A treatment couch's top slides far out over its support. This part stiffens one side of it, above a steel guide rail.

Datum: the top's front tip (x), its centre line (y) and the upper face of its 6 mm steel frame (z).

- The rail lies under the frame at y = 195, with M6 threads every 60 mm, one of them at x = 537.5.
- Two ribs carry the deck's edge from y = 225, at x = 665 and 1255. Their M6 screws enter at z = 28 and 52.
- Fully out, the top is held at x = 1450 and 1835. At worst a 186 kg person sits on the front corner: bending at x = 1450 is 2.8 kN m on this side, the top's own weight included.
- Treatment beams need |y| < 168 free of metal.
- The deck's underside is at z = 70. A cross plate stands at x = 1862.
- 100 a year.

The simplest stiffener is a solid bar that shares the rail's screws. It is sawn from 6061 and drilled in a jig. Aluminium keeps down the weight that hangs out with the patient.

The bar is 45 mm wide and 60 mm high. That height leaves room for the M6 heads, with 4 mm to the deck. Through a screw hole the section modulus is 38.4 × 60² / 6 = 23 000 mm³, so 2.8 kN m gives 122 MPa, under half the alloy's yield, even if frame and rail did nothing.

Twelve M6 screws go down through spar and frame into the rail, mostly 120 mm apart. They hold the three together, but not as one deeper beam: at the worst load that would put about 11 kN of shear on each of the four screws behind x = 1450, and an M6 grips only about 2 kN by friction. The layers then slip a little, so only the bar's own strength is counted. The inner face is at y = 180, clear of the treatment beams.

The spar runs from x = 430 to 1850, past both ribs and the rearward support. The ribs' threads are in its outer side.

CAD program (build123d, mm):

```python
"""Near top spar. Here the top's front tip is at x = 475 and the frame's upper face at z = 592; this side of the top lies toward -y."""

from typing import NamedTuple
from build123d import *

Y = Vector(0, 1, 0)
Z = Vector(0, 0, 1)
SIDES = (-1, 1)
BELOW = (Align.CENTER, Align.CENTER, Align.MAX)


def block(xs, ys, zs, mode=Mode.ADD):
    """A box between three pairs of limits."""
    with Locations((sum(xs) / 2, sum(ys) / 2, sum(zs) / 2)):
        Box(abs(xs[1] - xs[0]), abs(ys[1] - ys[0]), abs(zs[1] - zs[0]), mode=mode)


def both(half):
    return (-half, half)


def size(limits):
    return limits[1] - limits[0]


def middle(limits):
    return sum(limits) / 2


def grid(xs, ys, zs):
    """Every point that these coordinates give; each is one number or several."""
    xs, ys, zs = (v if isinstance(v, (tuple, list, range)) else (v,) for v in (xs, ys, zs))
    return [(x, y, z) for x in xs for y in ys for z in zs]


def spread(first, last, count):
    return [first + (last - first) * k / (count - 1) for k in range(count)]


def facing(way, points):
    """Places at these points, with their z pointing that way."""
    return [Location(Plane(point, z_dir=way)) for point in points]


def rod(d, zs, mode=Mode.ADD):
    """A cylinder along z of the present locations, between two limits."""
    with Locations((0, 0, middle(zs))):
        Cylinder(d / 2, abs(size(zs)), mode=mode)


def bore(d, zs):
    rod(d, zs, Mode.SUBTRACT)


PITCH = {3: 0.5, 4: 0.7, 5: 0.8, 6: 1, 8: 1.25, 10: 1.5, 12: 1.75, 16: 2, 20: 2.5}
CLEARANCE = {3: 3.4, 4: 4.5, 5: 5.5, 6: 6.6, 8: 9, 10: 11, 12: 13.5, 16: 17.5, 20: 22}
CAP_HEAD = {3: 5.5, 4: 7, 5: 8.5, 6: 10, 8: 13, 10: 16, 12: 18, 16: 24, 20: 30}
CAP = "ISO4762"
SUNK = "ISO10642"


class Screws(NamedTuple):
    """Like screws. Each seat lies under a head, with z out of the work; grip is what the screw clamps."""
    standard: str
    d: int
    length: int
    grip: float
    seats: list

    def at(self, *places):
        return self._replace(seats=[place * seat for place in places for seat in self.seats])

    def threads(self):
        """The tapped holes that a bought unit has for these screws."""
        ends = lambda seat: [tuple((seat * Pos(0, 0, -z)).position) for z in (self.grip, self.length + 2 * PITCH[self.d])]
        return [{"male": False, "d": self.d, "pitch": PITCH[self.d], "from": a, "to": b} for a, b in map(ends, self.seats)]


def merged(*rows):
    return rows[0]._replace(seats=[seat for row in rows for seat in row.seats])


def clear(*rows, sunk=0):
    """Clearance holes for these screws; sunk is the depth of a counterbore over the seat."""
    for row in rows:
        with Locations(*row.seats):
            bore(CLEARANCE[row.d], (-row.grip - 1, 1))
            if sunk:
                bore(CAP_HEAD[row.d] + 2, (0, sunk))
            if row.standard == SUNK:
                Cone(row.d / 2, 1.12 * row.d, 0.62 * row.d, align=BELOW, mode=Mode.SUBTRACT)


def tap(*rows, through=0):
    """Tapped holes for these screws: blind, two pitches past the tip, or through that thickness."""
    for row in rows:
        with Locations(*row.seats):
            bore(row.d, (-row.grip - through - 1 if through else -row.length - 2 * PITCH[row.d], -row.grip + 1))


class Guide(NamedTuple):
    """A profile rail along x on z = 0, and its block."""
    width: float
    height: float
    block_width: float
    block_length: float
    block_top: float
    pattern: tuple
    screw: int
    tapped: int
    hole_pitch: int

    def block_threads(self):
        return self.block_holes().threads()

    def block_holes(self):
        return self.block_screws(0, self.tapped - 2 * PITCH[self.screw])

    def rail_holes(self, length, screws):
        """All the holes of a rail; the screws take some of them."""
        first = screws.seats[0]
        shifts = [k * self.hole_pitch for k in range(-length // self.hole_pitch, length // self.hole_pitch + 1)]
        return screws._replace(seats=[Pos(shift, 0, 0) * first for shift in shifts if abs(first.position.X + shift) < length / 2 - 2 * self.screw])

    def block_screws(self, grip, length):
        return Screws(CAP, self.screw, length, grip, facing(Z, grid(both(self.pattern[0] / 2), both(self.pattern[1] / 2), self.block_top + grip)))

    def top_screws(self, xs, length):
        seat = self.height - self.screw - 2
        return Screws(CAP, self.screw, length, seat, facing(Z, grid(xs, 0, seat)))

    def under_screws(self, xs, grip, length):
        return Screws(CAP, self.screw, length, grip, facing(-Z, grid(xs, 0, -grip)))

    def section(self, play):
        w, h = self.width / 2 + play, self.height
        half = [(w, -1 if play else 0), (w, 0.4 * h), (w - 2, 0.55 * h), (w, 0.7 * h), (w, h + play)]
        return half + [(-y, z) for y, z in reversed(half)]


GUIDE_25 = Guide(23, 22, 48, 84, 40, (35, 35), 6, 8, 60)
RACK_FACE = 20
LONG_TRAVEL = 1250
CHANNEL_HEIGHT = (540, 592)
CHANNEL_THICK = 6
WEB_Z = CHANNEL_HEIGHT[1] - CHANNEL_THICK
LONG_RAIL_Y, LONG_BLOCK_X = 195, (675, 1060)
LONG_RAIL_X = (LONG_BLOCK_X[0] - GUIDE_25.block_length // 2, LONG_BLOCK_X[1] + GUIDE_25.block_length // 2 + LONG_TRAVEL)
LONG_RAILS = [Pos(middle(LONG_RAIL_X), y, WEB_Z) * Rot(180, 0, 0) for y in both(LONG_RAIL_Y)]
SPAR_X, SPAR_Y, SPAR_HEIGHT = (905, 2325), (180, 225), 60  # a spar lies over each rail, and shares its screws
LONG_RAIL_SCREW_X = [*spread(-840, 720, 14), 780]
SPAR_SCREWS = GUIDE_25.under_screws(LONG_RAIL_SCREW_X[3:], CHANNEL_THICK + SPAR_HEIGHT, 75)
TOP_X = (475, 2357)
BEAM_Y = (262, 274)
TOP_RIB_X = (1140, 1730, TOP_X[1] - 10)
RIB_END_SCREWS = [Screws(SUNK, 6, 25, size(BEAM_Y), facing(side * Y, grid(0, side * BEAM_Y[1], (620, 644)))) for side in SIDES]
TOP_RIBS = [Pos(x, 0, 0) for x in TOP_RIB_X]
RIB_SCREWS = merged(*RIB_END_SCREWS)._replace(length=60, grip=BEAM_Y[1] - SPAR_Y[1])
side = -1

with BuildPart() as spar:
    block(SPAR_X, [side * y for y in SPAR_Y], (CHANNEL_HEIGHT[1] + RACK_FACE * (side > 0), CHANNEL_HEIGHT[1] + SPAR_HEIGHT))
    clear(SPAR_SCREWS.at(LONG_RAILS[side > 0]))
    tap(RIB_SCREWS.at(*TOP_RIBS[:-1]))

result = spar.part
```
